An actuator has a knob in its wall for choosing automatic or manual. Inside, a part on the knob's spindle must lock both settings and work the switch that cuts the motor. Datum: spindle axis and the wall's inner face.

- Spindle: 7.6 mm round up to 3.8 mm inside, then with a flat 3 mm from the axis, which in automatic faces away from the switch; a clip holds the part from 9.55 mm on.
- A spring pulls the part to the wall. The user pushes the spindle 2.2 mm inward, turns it 90°, clockwise seen from outside for manual, and lets go.
- A fixed rib on the wall, below the spindle: 2.4 mm wide, 3.7 mm high, starting 5.2 mm from the axis.
- Switch plunger, 1.7 mm thick, 7.5 mm inside, at 90° to the rib, to the right of the spindle seen from outside: free at 6.5 mm from the axis, clicks at 7.3, ends at 8.6. Free in automatic, pressed in manual, also while pushed in.
- Switch body 8.9 mm from the axis.
- 10,000 a year.

The part slides on a plastic rib and a small plunger, so I mould it in acetal, which runs dry and hardly swells in damp.

It is a 16 mm disc, 9.5 mm long, with a job for each half. The 4 mm next to the wall do the locking. Two notches, 2.7 mm wide and 90° apart, drop over the rib. Between them the face is cut back 2 mm. The spindle's shoulder, 3.8 mm inside, meets the step in the part's bore at 4 mm, so of the 2.2 mm push the part moves 2 mm. It then clears the 3.7 mm rib by 0.3 mm there and nowhere else, so it can turn only from one notch to the other.

The inner half works the switch. Its rim, 8 mm from the axis, presses the plunger well past its click at 7.3 and short of its end. A flat 6.4 mm from the axis frees it in automatic. This track is 5.5 mm long, so the plunger stays on it through the 2.2 mm push. A D-shaped bore in the same half takes the drive.

The model, in FreeCAD:

```python
"""Selector cam. Two notches lock on the housing's rib; in the manual one the round rim presses the switch.

The wall's inner face is z = 0 and -z leads inside. Drawn in automatic, with the rib (below the spindle) at -x and the plunger at -y.
"""

import math
import FreeCAD as App
import Part
from FreeCAD import Vector

SPINDLE_R = 3.85
LOCK_W = 2.4
SELECTOR_CAM_R, SELECTOR_CAM_H, SELECTOR_CAM_STEP, SELECTOR_LIFT = 8, 9.5, 4, 1.6
KEY_FLAT = 3
DRAFT = math.tan(math.radians(0.6))


def dee(r, flat, z, depth):
    """A circle with one flat, which faces +y. It narrows from z down."""
    bottom = z - depth
    inset = depth * DRAFT
    cone = Part.makeCone(r - inset, r, depth, Vector(0, 0, bottom))
    profile = Part.makePolygon([
        Vector(-2 * r, -2 * r, bottom - 1),
        Vector(-2 * r, flat - inset - DRAFT, bottom - 1),
        Vector(-2 * r, flat + DRAFT, z + 1),
        Vector(-2 * r, -2 * r, z + 1),
        Vector(-2 * r, -2 * r, bottom - 1),
    ])
    return cone.common(Part.Face(profile).extrude(Vector(4 * r, 0, 0)))


cam = Part.makeCylinder(SELECTOR_CAM_R, SELECTOR_CAM_H, Vector(0, 0, -SELECTOR_CAM_H))
cam = cam.cut(
    Part.makeBox(12, 2, 6, Vector(-6, SELECTOR_LIFT - SELECTOR_CAM_R - 2, -SELECTOR_CAM_STEP - 6))
)
cam = cam.cut(
    Part.makeCone(
        SPINDLE_R + 0.1 - SELECTOR_CAM_STEP * DRAFT,
        SPINDLE_R + 0.1,
        SELECTOR_CAM_STEP,
        Vector(0, 0, -SELECTOR_CAM_STEP),
    )
)
cam = cam.cut(
    dee(SPINDLE_R, KEY_FLAT + 0.05, -SELECTOR_CAM_STEP, SELECTOR_CAM_H - SELECTOR_CAM_STEP)
)

notch = Part.makeBox(
    12,
    LOCK_W + 0.3,
    2 * SELECTOR_CAM_STEP,
    Vector(-SELECTOR_CAM_R - 6, -(LOCK_W + 0.3) / 2, -SELECTOR_CAM_STEP),
)
cam = cam.cut(notch).cut(notch.rotated(Vector(0, 0, 0), Vector(0, 0, 1), 90))
cam = cam.cut(
    Part.makeBox(
        2 * SELECTOR_CAM_R,
        2 * SELECTOR_CAM_R,
        4,
        Vector(-2 * SELECTOR_CAM_R, -2 * SELECTOR_CAM_R, -2),
    )
)

result = cam.removeSplitter()
Part.show(result)
```
